A welder in gloves raises and lowers a torch with this knob. It turns a small pinion on a toothed column, 6 mm in pitch radius, and may have to move 100 N.

The pinion shaft is 7.95 mm across. Measured outward from the pinion's middle, a fixed hexagon nut ends at 23 mm and the shaft at 38. From 26 mm on, the shaft has a flat 3.3 mm from its axis. The slide block behind the nut ends at 19 mm, and a clamp screw's wings stand out to 24 mm, their axis 48 mm from the shaft. On the side away from the wings, the torch's cross tube lies beside the knob at the end of its swing: its near side is 26 mm from the shaft's axis at 23 mm out, and 29 mm at 63 mm out. Nothing limits the knob outward.

The knob must come off for service. Spatter lands on it. The yearly need is 300.

The torque is 100 N × 6 mm = 0.6 N m. On a rim 52 mm across that is 23 N at the fingers, easy in gloves.

I turn it from 6061 bar, which suits 300 a year without a mould, and hot spatter won't melt it as it would a plastic one. A 17 mm hub carries the 12 mm thick rim out to between 51 and 63 mm from the pinion, so fingers fit behind it and clear the clamp screw's wings. At 51 mm out the cross tube comes to 28 mm from the axis, 2 mm off the rim's 26 mm radius, so the rim can't grow, and with the tube there the fingers must take the rim's other side. Eight shallow flutes, 1.3 mm deep, are milled round the rim for grip.

The hub starts 0.3 mm from the fixed nut. Its 8 mm bore is reamed blind, so no shaft end shows in front, and runs 2 mm past the shaft's tip. An M4 set screw in the hub, 30 mm from the pinion's middle, bears on the shaft's flat. It can't slip round, and one key takes the knob off.

The part in build123d (millimetres):

```python
"""Column knob."""

from collections import namedtuple
from math import acos, cos, radians, sin, tan
from build123d import *

X = Vector(1, 0, 0)
Z = Vector(0, 0, 1)
TAP_PITCH = {2.5: 0.45, 3: 0.5, 4: 0.7, 5: 0.8, 6: 1, 8: 1.25, 10: 1.5}
TAP_DRILL = {2.5: 2.05, 3: 2.5, 4: 3.3, 5: 4.2, 6: 5, 8: 6.8, 10: 8.5}
KNOB_SHAFT_D = 8
KNOB_SHAFT_L = 38
KNOB_SCREW = 30
LARGE_KNOB = (52, 12, 23.3, 63)
Hole = namedtuple("Hole", "at along d depth tap tap_depth pitch ream sink", defaults=(0, 0, 0, 0, 0))


def reamed(at, along, size, depth):
    return Hole(at, along, round(size - (0.2 if size < 13 else 0.5), 1), depth, ream=size)


def ring(diameter, count, first=0):
    return [(diameter / 2 * cos(a), diameter / 2 * sin(a)) for a in (radians(first + 360 * k / count) for k in range(count))]


def corners(points):
    """Each corner of a closed outline as (way in, middle of its arc or None, way out). A third number rounds it, a negative one chamfers it."""
    found = []
    for before, here, after in zip(points[-1:] + points[:-1], points, points[1:] + points[:1]):
        p, size = Vector(here[:2]), here[2] if len(here) > 2 else 0
        a, b = (Vector(before[:2]) - p).normalized(), (Vector(after[:2]) - p).normalized()
        half = acos(max(-1, min(1, a.dot(b)))) / 2
        back = size / tan(half) if size > 0 else -size
        found.append((p + a * back, p + (a + b).normalized() * (size / sin(half) - size) if size > 0 else None, p + b * back))
    return found


def outline(points, plane=Plane.XY):
    """A face inside these corners."""
    edges, turns = [], corners(points)
    for (start, middle, end), (onward, _, _) in zip(turns, turns[1:] + turns[:1]):
        if (end - start).length > 1e-6:
            edges.append(Edge.make_three_point_arc(start, middle, end) if middle else Edge.make_line(start, end))
        if (onward - end).length > 1e-6:
            edges.append(Edge.make_line(end, onward))
    face = Face(Wire(edges))
    return plane * (face if face.normal_at().Z > 0 else -face)


def turn(profile, mode=Mode.ADD):
    """Revolves a half section of (radius, z) about z."""
    revolve(outline(profile, Plane.XZ), Axis.Z, mode=mode)


def rod(diameter, start, end, plane=Plane.XY, at=(0, 0), mode=Mode.ADD):
    add(Solid.make_cylinder(diameter / 2, end - start, Plane(plane.from_local_coords((*at, start)), plane.x_dir, plane.z_dir)), mode=mode)


def bore(diameter, start, end, plane=Plane.XY, at=(0, 0)):
    rod(diameter, start, end, plane, at, Mode.SUBTRACT)


def drill(holes):
    """Cuts drilled, reamed, countersunk and tapped holes; threads lie at their major diameter."""
    for h in holes:
        wide, r = (h.tap or h.ream or h.d) / 2, h.d / 2
        full = h.tap_depth or h.depth - 0.5 * bool(h.ream)
        mouth = [(h.sink / 2, 0), (wide, h.sink / 2 - wide)] if h.sink else [(wide, 0)]
        step = [(wide, full), (r, full)] if wide > r else []
        section = [(0, 0), *mouth, *step, (r, h.depth), (0, h.depth + 0.6 * r)]
        add(Plane(h.at, z_dir=h.along) * Solid.revolve(outline(section, Plane.XZ), 360, Axis.Z), mode=Mode.SUBTRACT)


KNOB_HUB_D, KNOB_FLUTES, FLUTE_DEPTH, FLUTE_R = 17, 8, 1.3, 12


def knob_profile(size):
    d, rim, start, end = size
    return [(0, start), (KNOB_HUB_D / 2, start, -0.5), (KNOB_HUB_D / 2, end - rim, 2), (d / 2, end - rim, -0.8), (d / 2, end, -1.2), (0, end)]


def knob_holes(size):
    return reamed((0, 0, size[2]), Z, KNOB_SHAFT_D, KNOB_SHAFT_L - size[2] + 2), Hole((KNOB_HUB_D / 2, 0, KNOB_SCREW), -X, TAP_DRILL[4], 8, 4, 6, TAP_PITCH[4])


def flute_centres(size):
    return ring(size[0] + 2 * (FLUTE_R - FLUTE_DEPTH), KNOB_FLUTES)


size = LARGE_KNOB

with BuildPart() as wheel:
    turn(knob_profile(size))
    for spot in flute_centres(size):
        bore(2 * FLUTE_R, size[3] - size[1], size[3], at=spot)
    drill(knob_holes(size))

result = wheel.part
```
